Outer half of the folding joint in a drone's arm. Datum: arm axis, x = 0 at the joint's stop face, this part towards −x, z up.

1. Arm tube: 44.8 mm outside, ending at x = −14, with 4.1 mm cross holes level with the axis at x = −50.
2. Mating fork: ears leave a gap from z = −9 to 9. A 1 mm friction washer lies on the lower ear. Beyond the stop face the fork's sleeve is 51 mm across and meets its ears in 3.2 mm radii. This part folds by 120°, until its hinge ear meets the fork's web.
3. Hinge pin: 8 mm, at y = −39. Its 12 mm step at z = 7.9 presses two nested disc springs, 16 mm across and 1.9 mm high when pressed, onto this part with 2 kN.
4. Lock pin: at y = 39. Shut, its cam reaches 5.65 mm from the pin's centre, towards +x and turned 30° inward to the arm's axis. Open, its flat must let this part swing out.
5. Leads pass in a 40 mm rubber grip, 6 mm long, and bend over a nylon guide, 6.8 mm long, glued in between the grip and the stop face.
6. An M3 stud stands on top at x = −40.
7. Rotor lift: 68 N m at the joint, 1.3 kN at each pin.
8. 400 a year, outdoors.

Two pins pull this half against the fork, so its stop face, hinge hole and hook must agree closely. I mill it from 7075 in three set-ups and cut the hinge hole and the hook's face in the same one.

The sleeve is 51 mm across and 68 mm long. Its 45.1 mm bore leaves 0.15 mm all round the tube for the bond, and rivets back up the glue. Level with the axis, their holes lie where the bending stress is lowest. Ahead of the tube the bore narrows to 40 mm for the lead grip and guide.

The ears run from z = −8 to 8.5: they rest on the washer and clear the upper ear's flat by 0.5 mm. The hook's upper edge on the side of the arm's axis, at y = 26.5 and z = 8.5, has a 1 mm chamfer. Left sharp, it would clear the fork's root radius by only 0.06 mm, less than the milling and the washer can vary; the chamfer leaves 0.4 mm. A well 16.3 mm wide and 2.5 mm deep holds the springs.

On the lock side the ear becomes an open hook. Its face leans 30° to meet the cam squarely, and the pocket's corners have 3.5 mm radii, because the pull bends the hook there.

CAD program (CadQuery, mm):

```python
"""Hinge tongue. One ear turns on the hinge pin; the other is a hook, which passes the lock pin's flat and which its cam draws in."""

import math
import cadquery as cq

LEAD_IN = 0.5
BOND = 0.3
RIVET_HOLE = 4.1
GROUND_D = 44.8
CABLE_WAY = 40
SLEEVE_D, SLEEVE_L, SLEEVE_STOP, SLEEVE_RIVET = 51, 68, 14, 50  # the rivets of each sleeve stand level with the tube's axis
KNUCKLE_Y = 39
KNUCKLE_R = 10
EAR_L = 22
EAR_GAP = 18
EAR_PLAY = 0.5
EAR_ROOT = 3.2
PIN_D = 8
FRICTION_T = 1
SPRING_WELL = 16.3
SPRING_WELL_DEEP = 2.5
CAM_R = 5.35
CAM_THROW = 0.6
CAM_SHORT = 60
HOOK_LEAN, HOOK_TIP, HOOK_BACK, HOOK_ROOM, HOOK_CORNER = 30, 1.2, 26.5, 6.2, 3.5
HOOK_CHAMFER = 1  # keeps the hook's upper edge off the fork's root radius
STUD_X = 40


def tube_seat(mouth, stop, way, length, gap=BOND):
    """The bore for an arm tube along x from its mouth to its stop, with a lead-in, and the cable way behind."""
    r, out = (GROUND_D + gap) / 2, math.copysign(1, mouth - stop)
    return (
        cq.Workplane("XY")
        .polyline([(mouth, 0), (mouth, r + LEAD_IN), (mouth - out * LEAD_IN, r), (stop, r), (stop, way / 2), (mouth - out * length, way / 2), (mouth - out * length, 0)])
        .close()
        .revolve(360, (0, 0), (1, 0))
    )


low, high = FRICTION_T - EAR_GAP / 2, EAR_GAP / 2 - EAR_PLAY


def ear_section():
    r = SLEEVE_D / 2
    return (
        cq.Sketch()
        .circle(r)
        .push([(0, (low + high) / 2)])
        .rect(2 * (KNUCKLE_Y + KNUCKLE_R), high - low)
        .reset()
        .clean()
        .vertices(cq.selectors.BoxSelector((-r, -r, -1), (r, r, 1)))
        .fillet(EAR_ROOT)
    )


def hinge_half():
    """A sleeve along -x whose end face, the stop, is x = 0; a knuckle stands out of it on the -y side."""
    sleeve = cq.Workplane("YZ").circle(SLEEVE_D / 2).extrude(-SLEEVE_L)
    ears = cq.Workplane("YZ").placeSketch(ear_section()).extrude(-EAR_L)
    knuckle = cq.Workplane("XY", origin=(0, -KNUCKLE_Y, low)).circle(KNUCKLE_R).extrude(high - low)
    rivets = cq.Workplane("XZ", origin=(-SLEEVE_RIVET, 0, 0)).circle(RIVET_HOLE / 2).extrude(SLEEVE_D, both=True)
    return (
        sleeve.union(ears)
        .union(knuckle)
        .cut(tube_seat(-SLEEVE_L, -SLEEVE_STOP, CABLE_WAY, SLEEVE_L))
        .cut(rivets)
    )


HOOK_FACE = CAM_R + CAM_THROW * math.cos(math.radians(CAM_SHORT))


def hook_pocket():
    """The room round the lock pin, open to the outside; its leaning side is the hook's face."""
    face = lambda y: ((HOOK_FACE + y * math.sin(math.radians(HOOK_LEAN))) / math.cos(math.radians(HOOK_LEAN)), KNUCKLE_Y + y)
    start = (-HOOK_ROOM, KNUCKLE_Y - HOOK_ROOM)
    return (
        cq.Sketch()
        .polygon([start, face(-HOOK_ROOM), face(2 * KNUCKLE_R), (-HOOK_ROOM, KNUCKLE_Y + 2 * KNUCKLE_R), start])
        .vertices()
        .fillet(HOOK_CORNER)
    )


hook = (
    cq.Workplane("YZ")
    .polyline([
        (HOOK_BACK, low),
        (KNUCKLE_Y - HOOK_TIP, low),
        (KNUCKLE_Y - HOOK_TIP, high),
        (HOOK_BACK + HOOK_CHAMFER, high),
        (HOOK_BACK, high - HOOK_CHAMFER),
    ])
    .close()
    .extrude(KNUCKLE_R)
)
pocket = cq.Workplane("XY").placeSketch(hook_pocket()).extrude(EAR_GAP / 2, both=True)
pin_lead_in = cq.Workplane(
    obj=cq.Solid.makeCone(
        PIN_D / 2,
        PIN_D / 2 + LEAD_IN,
        LEAD_IN,
        pnt=cq.Vector(0, -KNUCKLE_Y, high - SPRING_WELL_DEEP - LEAD_IN),
    )
)
stud_hole = cq.Workplane("XY", origin=(-STUD_X, 0, 0)).circle(3 / 2).extrude(SLEEVE_D)

tongue = (
    hinge_half()
    .union(hook)
    .cut(pocket)
    .copyWorkplane(cq.Workplane("XY", origin=(0, -KNUCKLE_Y, high)))
    .cboreHole(PIN_D, SPRING_WELL, SPRING_WELL_DEEP)
    .cut(pin_lead_in)
    .cut(stud_hole)
)

result = tongue
```
